A servo motor drives the elbow reducer of a welding robot through this gear. Distances run along the axis from the shoulder of the motor's shaft.

- Shaft: 19 mm across, 27 mm long, with a 6 mm key that runs from 2 to 25 mm and whose top lies 12 mm from the axis, and an M6 thread 16 mm deep in its end.
- The gear drives two hardened spur gears, one on each side: 42 teeth, module 1, 20°, profile shift −0.3, centres 28 mm from the axis, lying from 54 to 62 mm. The ratio is 3:1.
- The way through the reducer is 32 mm across.
- Torque 1.7 N m continuous and 4.2 N m peak, at up to 4,240 rpm, in both directions and in grease.
- It must come off the shaft for service.
- Our shop cannot grind teeth.
- 1,500 a year.

The ratio gives 14 teeth. A shift of +0.3 keeps the 28 mm centres with the mating gears' −0.3, and is more than the 0.18 that 14 teeth need against undercutting. The teeth run from 52 to 64 mm, 2 mm past the mating gears at each end.

The gear is turned, hobbed and case hardened in 16MnCr5, and only the bore is ground. A 30 mm hub, 35 mm long, takes the shaft and passes the reducer with 1 mm all round. Beyond it a neck of 11.9 mm lies just under the 12.1 mm root, so the hob can run out. A 6.6 mm hole takes a long M6 screw that draws the gear onto the shoulder. At peak torque the hollow neck sees only about 14 MPa of shear. The screw's pull loads it more: a fully tightened class 8.8 screw presses its 77 mm² with about 10 kN, or 130 MPa, which the steel bears easily.

The keyway ends inside the hub, so a 7 mm cross hole gives the slotting tool its run-out.

The part in build123d (millimetres):

```python
"""J3 input gear."""

import math
from collections import namedtuple
from functools import cache
from build123d import *

LEAD_IN, BACKLASH = 0.5, 0.08
CLEARANCE = {3: 3.4, 4: 4.5, 5: 5.5, 6: 6.6, 8: 9, 10: 11, 12: 13.5, 16: 18}
SLIP = 0.04
Cycloid = namedtuple("Cycloid", "body flange shaft length flange_from flange_to case_to case_pcd case_m out_pcd out_m port_r dowel o_ring module pinion spur_at")
RV20 = Cycloid(124, 145, 105, 65, 18, 38, 52, 135, 6, 70, 10, 38, (8, 16), (92, 2.5), 1, 14, 46)
Servo = namedtuple("Servo", "frame length pilot pcd m flange shaft reach")
SERVO_800 = Servo(80, 144, 70, 90, 5, 8, 19, 40)
INPUT_L, KEY_W, KEY_TOP, KEYWAY_L = 28, 6, 12.3, 25.5  # the input gears' bore, with a DIN 6885 keyway for a 19 mm shaft
INPUT_HUB, PINION_FROM, PINION_TO, PINION_SHIFT = (30, 35), 52, 64, 0.3


def polar(r, angle):
    return r * math.cos(math.radians(angle)), r * math.sin(math.radians(angle))


def seat(point, out, across=None):
    """A place whose z points out of the work."""
    return Location(Plane(point, across or ((0, 1, 0) if abs(out[0]) == 1 else (1, 0, 0)), out))


def outline(points):
    """A face from corners (u, v) or (u, v, radius)."""
    spots, runs = [Vector(p[0], p[1]) for p in points], []
    for k, p in enumerate(spots):
        r = points[k][2] if len(points[k]) > 2 else 0
        a, b = (spots[k - 1] - p).normalized(), (spots[(k + 1) % len(spots)] - p).normalized()
        half = math.radians(a.get_angle(b)) / 2
        runs.append((p + a * r / math.tan(half), p + (a + b).normalized() * (r / math.sin(half) - r), p + b * r / math.tan(half)) if r else (p,))
    edges = []
    for run, following in zip(runs, runs[1:] + runs[:1]):
        edges += [Edge.make_three_point_arc(*run)] if len(run) == 3 else []
        edges += [Edge.make_line(run[-1], following[0])] if (run[-1] - following[0]).length > 1e-5 else []
    face = Face(Wire(edges))
    return face if face.normal_at().Z > 0 else -face


def oblong(u0, u1, v0, v1, r=0):
    return outline([(u0, v0, r), (u1, v0, r), (u1, v1, r), (u0, v1, r)])


def disc(d, about=(0, 0)):
    return Face(Wire.make_circle(d / 2, Plane((*about, 0))))


def turned(points):
    """The half section of a round piece from (diameter, z), or (diameter, z, chamfer); a negative chamfer is a radius."""
    spots, out = [Vector(p[0] / 2, p[1]) for p in points], []
    for k, p in enumerate(spots):
        size = points[k][2] if len(points[k]) > 2 else 0
        ends = [p + (q - p).normalized() * size for q in (spots[k - 1], spots[(k + 1) % len(spots)])] if size > 0 else [p]
        out += [(q.X, q.Y, max(-size, 0)) for q in ends]
    return Plane.XZ * outline(out)


def lathed(points):
    return Solid.revolve(turned(points), 360, Axis.Z)


def sink(seats, points):
    """Cuts a round hole of that half section (z negative into the work) at each seat."""
    cutter = lathed(points)
    add([s * cutter for s in seats], mode=Mode.SUBTRACT)


def bore(seats, d, depth, above=0, lead=0):
    sink(seats, [(0, above), (d + 2 * lead, above), *([(d + 2 * lead, 0)] if lead and above else []), *([(d, -lead)] if lead else []), (d, -depth), (0, -depth)])


def gear(module, teeth, shift=0):
    """Involute teeth, 20 degrees, a tooth on +x."""
    pitch, edges = module * teeth / 2, []
    base, root, tip = pitch * math.cos(math.radians(20)), pitch - (1.25 - shift) * module, pitch + (1 + shift) * module
    involute = lambda r: math.tan(a := math.acos(min(base / r, 1))) - a
    half = lambda r: math.degrees(((math.pi / 2 + 2 * shift * math.tan(math.radians(20))) * module - BACKLASH) / (2 * pitch) + involute(pitch) - involute(r))
    blend = root + 0.3 * module
    flank = [(root, half(blend) + math.degrees(0.22 * module / root)), *((r, half(r)) for r in (blend, (blend + pitch) / 2, pitch, (pitch + tip) / 2, tip))]
    for k in range(teeth):
        at, step = 360 * k / teeth, 360 / teeth
        edges += [Edge.make_spline([polar(r, at + way * a) for r, a in flank[1:]]) for way in (-1, 1)]
        edges += [Edge.make_line(*(polar(r, at + way * a) for r, a in flank[:2])) for way in (-1, 1)]
        edges.append(Edge.make_three_point_arc(*(polar(tip, at + way * flank[-1][1]) for way in (-1, 0, 1))))
        edges.append(Edge.make_three_point_arc(*(polar(root, at + a) for a in (flank[0][1], step / 2, step - flank[0][1]))))
    face = Face(Wire(edges))
    return face if face.normal_at().Z > 0 else -face


INPUT_BORE, KEY_RELIEF = SERVO_800.shaft + SLIP / 2, seat((INPUT_HUB[0] / 2, 0, INPUT_L - 4), (1, 0, 0))


def input_neck(r):
    return round(r.module * (r.pinion - 2.5 + 2 * PINION_SHIFT) - 0.2, 1)


def input_section(d, bore_d=INPUT_BORE):
    (hub, length), hole = INPUT_HUB, CLEARANCE[6]
    return turned([(bore_d, 0, LEAD_IN), (hub, 0, LEAD_IN), (hub, length, LEAD_IN), (d, length), (d, PINION_TO), (hole, PINION_TO), (hole, INPUT_L), (bore_d, INPUT_L)])


def input_gear(r):
    """Keyed to the motor's shaft and drawn on by a screw, it reaches through the reducer to its two spur gears."""
    with BuildPart() as part:
        extrude(Plane.XY.offset(PINION_FROM) * gear(r.module, r.pinion, PINION_SHIFT).cut(disc(CLEARANCE[6])), PINION_TO - PINION_FROM, (0, 0, 1))
        revolve(input_section(input_neck(r)), Axis.Z)
        extrude(oblong(0, KEY_TOP, -KEY_W / 2, KEY_W / 2), KEYWAY_L, mode=Mode.SUBTRACT)
        bore([KEY_RELIEF], KEY_W + 1, 8)  # the slotting tool runs out here
    return part.part


@cache
def make_j3_input_gear():
    return input_gear(RV20)


result = make_j3_input_gear()
```
